Twenty-seven insulated copper leads run sideways past a transformer's coils, in hot oil, and need a support every 450 mm. They lie one above another, 20 mm apart, and are just under 9 mm thick over their paper.

Taking the lower fixing bolt as zero, the leads pass at heights from 380 to 900 mm. The upper fixing bolt is at 1,240 mm; both are M10, parallel to the leads and in line with them. At one end of the run a board is attached by two M10 bolts that cross the lead line at right angles, at 340 and 940 mm.

Coil insulation comes within 31 mm of the lead line on one side; the tank wall is 70 mm away on the other. Neighbouring leads can differ by 7 kV, and a fault drives 2.4 kA peak through three adjacent ones. Make 400 a year.

Metal is ruled out between leads at 7 kV, so I use densified wood, which takes bolts and hot oil. A sawn bar 60 × 30 mm and 1,380 mm long runs 70 mm past each fixing bolt.

Each lead has its own 9 mm hole, leaving 11 mm of wood to the next. Two leads in a fault push apart with 2×10⁻⁷ × 2,400²/0.02 = 58 N/m, or 26 N per support. The closed holes hold that without cleats or ties.

The 60 mm width puts 30 mm on each side of the lead line, just inside the coil's limit. The board's bolts pass through the full width in 11 mm holes, with 9.5 mm of wood on either side and 30 mm to the nearest lead hole. All four uprights get these holes, so there is only one part to make and stock.

CAD program (OpenSCAD, mm):

```openscad
// Lead upright. It lies along y, with heights measured from the ground under
// the transformer: the lower fixing bolt, the brief's zero, is at y = 250.

$fn = 96;

CLEAR_M10 = 11;  // clearance hole
SKID_H = 100;
FLOOR_T = 12;
FLOOR_Z = SKID_H + FLOOR_T;
YOKE_H = 320;
FOOT_T = 25;
PAD_T = 3;
CORE_Z0 = FLOOR_Z + FOOT_T + PAD_T;
CLAMP_H = 220;
COIL_H = 740;
END_RING_T = 60;
COIL_Z0 = CORE_Z0 + YOKE_H + END_RING_T;
COIL_Z1 = COIL_Z0 + COIL_H;
PRESS_GAP = 60;
UPPER_CLAMP_Z = COIL_Z1 + END_RING_T + PRESS_GAP;
TAP_LEAD_Z0 = 630;
TAP_LEAD_PITCH = 20;
TAP_LEAD_D = 9;
UPRIGHT_W = 60;
UPRIGHT_T = 30;
UPRIGHT_END = 70;
BOARD_BOLT_ZS = [590, 1190];
TAPS = 9;

CLAMP_ZS = [CORE_Z0 + CLAMP_H / 2, UPPER_CLAMP_Z + CLAMP_H / 2];
TAP_LEAD_ZS = [for (row = [0 : 3 * TAPS - 1]) TAP_LEAD_Z0 + row * TAP_LEAD_PITCH];

eps = 0.1;

// Cuts a row of holes of diameter d through the thickness, at heights zs.
module cut_holes(d, zs) {
    for (z = zs)
        translate([0, z, -eps])
            cylinder(d = d, h = UPRIGHT_T + 2 * eps);
}

module lead_upright() {
    y0 = CLAMP_ZS[0] - UPRIGHT_END;
    y1 = CLAMP_ZS[1] + UPRIGHT_END;

    difference() {
        translate([-UPRIGHT_W / 2, y0, 0])
            cube([UPRIGHT_W, y1 - y0, UPRIGHT_T]);

        cut_holes(CLEAR_M10, CLAMP_ZS);
        cut_holes(TAP_LEAD_D, TAP_LEAD_ZS);

        // board bolts, across the width
        for (z = BOARD_BOLT_ZS)
            translate([-UPRIGHT_W / 2 - eps, z, UPRIGHT_T / 2])
                rotate([0, 90, 0])
                    cylinder(d = CLEAR_M10, h = UPRIGHT_W + 2 * eps);
    }
}

lead_upright();
```
